The lower run of a small cable chain needs a support 62 mm above a base plate, inside a dry, covered drive case. With x from the machine's middle and y back from the drive case's front face, the chain's fixed end, 16 mm long and 15 mm wide, is held by two M3 screws at x 1.5 and 8.5, y 55, and its lower run reaches left to x -123 when the carriage is at its stop; the base has M4 threads at x -110 and 0, y 26. The load is the chain with two thin leads, a few newtons, and the maker builds 300 machines a year with one each.

The load is next to nothing, so what matters is a flat shelf at the right height from one cheap piece. I bend 1.2 mm steel into a Z and plate it with zinc.

The lower flange runs forward from the riser, so both M4 screws at y 26 can be reached from above without the shelf in the way. The upper flange runs back from y 40 to 64 and supports the chain's full 15 mm width, from 47.5 to 62.5.

The shelf is 150 mm long, from x -130 to 20. That keeps 7 mm under the chain beyond its farthest resting point and 7 mm beyond the fixed end.

The sheet is too thin for M3 threads. Two 4.2 mm holes take clinch nuts pressed in from below, so the chain's end can be screwed down from above with one key.

The model, in CadQuery:

```python
"""Chain tray. z counts from the bench; the base plate's top is at z = 11."""

import cadquery as cq

CLEAR = {3: 3.4, 4: 4.5, 5: 5.5}
SHEET, SHEET_R = 1.2, 1.2
CLINCH_HOLE = 4.2
FOOT_H = 3
BASE_T = 8
BASE_TOP = FOOT_H + BASE_T
X_Z = 143
CARRIAGE_H = 28
CARRIAGE_BOTTOM = X_Z - CARRIAGE_H / 2
CHAIN_Y = 55
CHAIN_R = 20
CHAIN_END_H = 8
CHAIN_SCREW_X = (-3.5, 3.5)
CHAIN_FIXED_X = 5
CHAIN_Z = CARRIAGE_BOTTOM - CHAIN_END_H
TRAY_TOP = CHAIN_Z - 2 * CHAIN_R - CHAIN_END_H
TRAY_X, TRAY_Y = (-130, 20), (18, 40, 64)
TRAY_SCREWS = [(-110, 26), (0, 26)]


def bends(*corners):
    """Selects the edges along x that run through the (y, z) corners."""
    mid_x = sum(TRAY_X) / 2
    first, second = (cq.selectors.NearestToPointSelector((mid_x, y, z)) for y, z in corners)
    return first + second


front, back = TRAY_Y[1] - SHEET / 2, TRAY_Y[1] + SHEET / 2
low, high = BASE_TOP + SHEET, TRAY_TOP - SHEET

result = (
    cq.Workplane("YZ", origin=(TRAY_X[0], 0, 0))
    .polyline([
        (TRAY_Y[0], BASE_TOP),
        (back, BASE_TOP),
        (back, high),
        (TRAY_Y[2], high),
        (TRAY_Y[2], TRAY_TOP),
        (front, TRAY_TOP),
        (front, low),
        (TRAY_Y[0], low),
    ])
    .close()
    .extrude(TRAY_X[1] - TRAY_X[0])
    .edges(bends((back, BASE_TOP), (front, TRAY_TOP)))
    .fillet(SHEET_R + SHEET)
    .edges(bends((front, low), (back, high)))
    .fillet(SHEET_R)
    .copyWorkplane(cq.Workplane("XY", origin=(0, 0, low)))
    .pushPoints(TRAY_SCREWS)
    .hole(CLEAR[4], SHEET)
    .copyWorkplane(cq.Workplane("XY", origin=(0, 0, TRAY_TOP)))
    .pushPoints([(CHAIN_FIXED_X + x, CHAIN_Y) for x in CHAIN_SCREW_X])
    .hole(CLINCH_HOLE, SHEET)
)
```
